This piece joins the claw of a small robot arm to the bracket that holds the elbow's servo.
- The servo bracket offers a flat face along the forearm, with two M3 holes 14 mm apart in line with the arm. Take the point midway between them as datum.
- The servo bracket ends 19 mm ahead of the datum.
- The claw bolts to a plane square to that face, 23 mm ahead of the datum. It uses two M3 holes, one above the other, 7 mm either side of a point 14 mm up from the face, on the servo's side.
- The claw with a 100 g load puts 0.16 N m and 2.3 N on its mounting plane, in the direction that bends the joint open or shut.
- Nuts and a screwdriver must reach all four screws.
- Both ends of the piece have the kit's hole group, which also fits a servo's disc horn: four M3 holes on a 14 mm circle, round an 8 mm hole that clears the horn's centre screw.

Indoor classroom use; 1,500 a year; cheap.

Two flat faces at right angles call for one bend. I cut it from 2 mm 5052 by laser, 25 mm wide, and fold it with a 2 mm inside radius.

The long leg lies on the servo bracket's face, with its hole centre 23 mm from the corner. The short leg's hole centre is 16 mm up from the long leg's outer face: 14 plus the sheet. Its inner face is then 21 mm ahead of the datum, 2 mm clear of the servo bracket's end.

Each leg has four M3 holes on a 14 mm circle round an 8 mm hole, though only two screws are used in each. The large hole costs strength, so I check there: 10.6 mm of width is left, and 0.16 N m plus 2.3 N x 23 mm gives 213 / 7.1 = 30 MPa, which is low. The ends are full rounds, and the piece is tumbled and anodised.

The part in OpenSCAD (millimetres):

```openscad
// L bracket. Long leg on z = 0 along +x, short leg up at x = 0.
// The brief's datum is at (23, 0, 2), on the long leg's inner face; ahead is -x.

$fn = 96;

SHEET = 2;
HUB_HOLE = 8;                // clears the horn's centre screw
HOLE_CIRCLE = 14;            // standard disc horn
M3_HOLE = 3.2;
STRAP_W = 25;                // width of the strap
L_LONG = 23;                 // hole groups from the corner
L_SHORT = 16;
eps = 0.01;

// A rectangle from the origin, with its corner there rounded.
module rounded_corner(length, height, r) {
    hull() {
        translate([r, r]) circle(r);
        translate([r, 0]) square([length - r, height]);
        translate([0, r]) square([length, height - r]);
    }
}

// Sheet bent to an L, with its corner at the origin and an inside radius of one thickness.
module l_section(length, height, thickness) {
    difference() {
        rounded_corner(length, height, 2 * thickness);
        translate([thickness, thickness])
            rounded_corner(length, height, thickness);
    }
}

// The system's hole group: four screw holes round a hub hole.
module hole_group() {
    circle(d = HUB_HOLE);
    for (a = [0 : 90 : 270])
        rotate(a) translate([HOLE_CIRCLE / 2, 0]) circle(d = M3_HOLE);
}

// A strap's leg from the x axis, rounded about a point at that reach.
module strap_end(reach) {
    translate([-STRAP_W / 2, 0]) square([STRAP_W, reach]);
    translate([0, reach]) circle(d = STRAP_W);
}

difference() {
    intersection() {
        rotate([90, 0, 0])
            linear_extrude(STRAP_W, center = true)
                l_section(L_LONG + STRAP_W, L_SHORT + STRAP_W, SHEET);
        rotate([0, 0, -90])
            linear_extrude(L_SHORT + STRAP_W)
                strap_end(L_LONG);
        rotate([90, 0, 90])
            linear_extrude(L_LONG + STRAP_W)
                strap_end(L_SHORT);
    }
    translate([L_LONG, 0, -eps])
        linear_extrude(SHEET + 2 * eps)
            hole_group();
    translate([-eps, 0, L_SHORT])
        rotate([90, 0, 90])
            linear_extrude(SHEET + 2 * eps)
                hole_group();
}
```
